- Sets the height of a robot elbow's fixed stop, which is the head of an M10 cap screw, Ø16 and 10 high.
- Datum: the inner arm's top face, z = 0, aluminium, with an M10 thread 12 deep. The screw is 16 long and tightened to 15 kN.
- The forearm passes above at z = 16. Its rubber buffers hang from there down to z = 6, and should meet as much of the head as possible.
- Force on the head: 1,400 N sideways, from either side.
- It stays in view, bare, indoors.
- 800 a year.

Straight on the arm, the screw's head would reach from 0 to 10 mm and meet only 4 mm of the buffer. Raised by 5 mm it stands from 5 to 15 mm, meets 9 mm of the buffer and still clears the forearm by 1 mm. The 16 mm screw keeps 11 mm of thread.

The ring is Ø16, like the head, so the post has one smooth side. The hole is 10.5 mm.

The blow acts about 10.5 mm above the arm: 1,400 × 10.5 = 15 N m. At 15 kN of preload, a ring of 16 by 10.5 mm opens only at 15,000 × (16² + 10.5²) / (8 × 16) = 43 N m, so the joint stays shut.

It is turned and parted off from stainless 303 bar, which cuts well and needs no coating.

The model, in FreeCAD:

```python
"""Stop spacer."""

import FreeCAD as App
import Part
from FreeCAD import Vector

POST_D = 16
POST_SPACER = 5
SPACER_BORE = 10.5

height = POST_SPACER

post = Part.makeCylinder(POST_D / 2, height)
bore = Part.makeCylinder(SPACER_BORE / 2, height)

result = post.cut(bore)
Part.show(result)
```
